A fingertip moves this knob to switch a household robot on and off, through a slot in its hollow rear panel. Taking the switch's front face and its lever's axis as datum, the lever is 2 mm wide, 1.5 mm high and 3.8 mm long, and slides 4 mm sideways; the panel's inner face lies 1.45 mm ahead and its outer face about 2.5 mm ahead, and the slot is 8.5 mm wide and 4.9 mm high, centred 0.7 mm below the lever. Behind the panel the slot's outline stays free back to the switch, and so does a room 13.6 mm wide, from 0.3 mm below the lever's axis to 5.7 mm above it; the knob must not come out when pulled, and 40,000 are needed a year.

The lever alone ends little more than 1 mm outside the panel, too short for a finger, so the knob lengthens it and fills the slot.

It is a small ABS moulding, 4 mm wide and 4.4 mm high. With 4 mm of travel that leaves 0.25 mm at each end of the slot, so the switch's own detent sets the end positions. The knob stands about 2.5 mm out of the panel. Its body sits 0.7 mm below the lever's axis, in the middle of the slot.

A tab 9 mm wide and 1.1 mm thick rises behind the panel, 1.35 mm past the slot's upper edge. It holds the knob in without glue or a clip. It fits the 1.45 mm between switch and panel with room to slide.

The socket for the lever is 0.1 mm larger than the lever each way, so the knob is simply pushed on before the switch goes behind the panel.

The part in OpenSCAD (millimetres):

```openscad
/* Switch knob. Its origin is on the lever's axis, 0.1 mm ahead of the switch's front face; y points up and z out through the panel.
KNOB_X and POWER_BACK are the places of the knob's back and the switch's front face along the robot. */

$fn = 96;

DRAFT = 0.6;
KNOB_W = 4;
KNOB_H = 4.4;
KNOB_L = 4.9;
KNOB_X = 43.3;
KNOB_DROP = 0.7;
KNOB_R = 0.5;
KNOB_CHAMFER = 0.3;
KNOB_TAB_W = 9;
KNOB_TAB_H = 1.6;
KNOB_TAB_T = 1.1;
POWER_BACK = 43.2;
LEVER_W = 2;
LEVER_H = 1.5;
LEVER_L = 3.8;
SLIP = 0.1;
eps = 0.01;

// one drafted corner of the knob, chamfered at its top
module corner() {
    chamfer_z = KNOB_L - KNOB_CHAMFER * cos(DRAFT);
    rotate_extrude()
        polygon([
            [0, 0],
            [KNOB_R, 0],
            [KNOB_R - chamfer_z * tan(DRAFT), chamfer_z],
            [KNOB_R - KNOB_L * tan(DRAFT) - KNOB_CHAMFER, KNOB_L],
            [0, KNOB_L]
        ]);
}

module body() {
    translate([0, -KNOB_DROP, 0])
        hull()
            for (x = [-1, 1], y = [-1, 1])
                translate([x * (KNOB_W / 2 - KNOB_R), y * (KNOB_H / 2 - KNOB_R), 0])
                    corner();
}

// a tab behind the panel keeps it on
module tab() {
    h = KNOB_TAB_H + 1.5;
    translate([-KNOB_TAB_W / 2, KNOB_H / 2 - KNOB_DROP + KNOB_TAB_H - h, 0])
        cube([KNOB_TAB_W, h, KNOB_TAB_T]);
}

module lever_pocket() {
    w = LEVER_W + SLIP;
    h = LEVER_H + SLIP;
    translate([-w / 2, -h / 2, -eps])
        cube([w, h, POWER_BACK + LEVER_L + SLIP - KNOB_X + eps]);
}

difference() {
    union() {
        body();
        tab();
    }
    lever_pocket();
}
```
